- Platform on a running robot's mast: holds a laser scanner, and the posts of an antenna above it.
- Datum: centre of the scanner, on the platform's top; x ahead, y left.
- Scanner: flat base 68 mm across, 70 mm higher up; two M4 threads underneath at y = ±27.
- Neck below: four M4 threads at x = −25 and 13, y = ±12.
- Three 12 mm posts stand on top, with M4 threads in their ends, at (−53, −20), (−53, 20) and (−29, 42).
- The posts carry 0.6 kg, centred about 130 mm up; footfalls shake it at 3 g.
- The scanner must come off without taking the neck apart.
- Outdoors, visible. 20 a year.

All the interfaces lie on two parallel faces, so a flat plate does the job. The load is small: 0.6 kg at 3 g, 130 mm up, is 2.3 N m. The screws settle the thickness instead.

The scanner's base covers the four neck screws, so their heads must be flush. An M4 countersink in 5 mm plate still leaves nearly 3 mm of straight hole under the cone. The scanner and the posts are screwed from below through plain holes, so the scanner comes off with two screws and the neck stays put.

The outline is a six-sided shape with 10 mm corners, drawn round the screw positions. It bulges to the left at the rear, where the third post stands.

A laser cuts it from 6061 sheet. The holes are drilled and countersunk in a jig, and it is anodised black.

CAD program (CadQuery, mm):

```python
"""Scanner plate. The brief's datum, the scanner's centre on the plate's top, lies at (-5, 0, 556) here."""

import cadquery as cq

CLEARANCE = {2: 2.2, 2.5: 2.7, 3: 3.4, 4: 4.5, 5: 5.5, 6: 6.6, 8: 9}

FRAME_TOP = 487
TOP_T = 6
TORSO_TOP = FRAME_TOP + TOP_T
MAST_X = -11
NECK_Z = (TORSO_TOP + 15, 551)
SCANNER_Z = 556
NECK_SCREWS = [(MAST_X + x, y) for x, y in ((-19, -12), (19, 12), (-19, 12), (19, -12))]
MAST_POSTS = [(-58, -20), (-58, 20), (-34, 42)]
SCANNER_X = -5
SCANNER_SCREWS = [(SCANNER_X, y) for y in (-27, 27)]

plate = (
    cq.Workplane("XY", origin=(0, 0, NECK_Z[1]))
    .polyline([(-74, -30), (-40, -38), (48, -30), (48, 30), (-26, 54), (-74, 34)])
    .close()
    .extrude(SCANNER_Z - NECK_Z[1])
    .edges("|Z")
    .fillet(10)
    .faces(">Z")
    .workplane(origin=(0, 0, SCANNER_Z))
    .pushPoints(NECK_SCREWS)
    .cskHole(CLEARANCE[4], 2 * 1.12 * 4, 90)
    .pushPoints(MAST_POSTS + SCANNER_SCREWS)
    .hole(CLEARANCE[4])
)

result = plate
```
